- Locks the tail of a robot's hinged lid to the hull with a thumb screw, and pulls the lid down onto its foam seal.
- Datum: the thumb screw's axis, on the hull's rear wall.
- Thumb screw: M5, pitch 0.8 mm, with a collar 10 mm across and 7.5 mm long under its 20 mm head. The collar's front edge has a 0.4 mm chamfer. It stays in the wall when the lid opens.
- Lid: two M4 screws, 10 mm to each side and 26.5 mm above the axis, in a skirt that leans 3° toward the hull.
- Before locking, the tail may stand up to 2 mm too high. The seal pushes back with roughly 30 N.
- A rope eye begins 11.5 mm below the axis.
- Rain and sun, opened daily by hand.
- 300 a year.

The lid should open without taking the screw out, so the tongue has a keyhole. The collar fills a 10.4 mm hole when the screw is tight. Backed off seven turns, or 5.6 mm, the collar leaves the 3 mm plate, and the shank passes down a 6 mm slot that is open at the bottom.

A tail standing high would miss a plain hole. I countersink the keyhole to 14 mm on the outside, so the collar, 9.2 mm across at its chamfered tip, catches it up to 2.4 mm off centre and wedges it down as the screw turns.

That sliding contact wants a hard, rustproof plate: 304 stainless, 3 mm thick, laser cut, then countersunk. It is 36 mm wide, which leaves 11 mm beside the countersink. The lower edge ends 9.6 mm below the screw, clear of the rope eye.

The model, in CadQuery:

```python
"""Cover tongue. The thumb screw's collar sits in the keyhole; backed off seven turns, its shank passes the slot.
The origin is on the inner face at the height COVER_Z, 15.5 above the screw's axis; y runs up the skirt, z away from the hull."""

import cadquery as cq

SIDES = (1, -1)  # right, left, seen from behind the robot
CLEAR = {3: 3.4, 4: 4.5, 5: 5.5, 6: 6.6, 8: 9, 10: 11}  # clearance holes, ISO 273
COVER_Z = 113.5
TONGUE_W, TONGUE_T = 36, 3  # the lock at the rear
TONGUE_UP, TONGUE_DOWN, COLLAR_D = 17, 25, 10
TONGUE_HOLES, TONGUE_HOLE_V, LOCK_Z = 20, 11, 98
KEYHOLE_D, KEYHOLE_SINK_D = COLLAR_D + 0.4, 14  # the countersink lets the collar catch a tail that stands 2.4 high, and draws it down
KEYHOLE_V = LOCK_Z - COVER_Z + 0.1

tongue = (
    cq.Workplane("XY")
    .moveTo(0, (TONGUE_UP - TONGUE_DOWN) / 2)
    .rect(TONGUE_W, TONGUE_UP + TONGUE_DOWN)
    .extrude(TONGUE_T)
    .edges("|Z")
    .fillet(4)
    .faces(">Z")
    .workplane(origin=(0, 0, TONGUE_T))
    .pushPoints([(s * TONGUE_HOLES / 2, TONGUE_HOLE_V) for s in SIDES])
    .hole(CLEAR[4])
    .pushPoints([(0, KEYHOLE_V)])
    .cskHole(KEYHOLE_D, KEYHOLE_SINK_D, 90)
    .moveTo(0, KEYHOLE_V - TONGUE_DOWN / 2)
    .rect(6, TONGUE_DOWN)
    .cutThruAll()
)

result = tongue
```
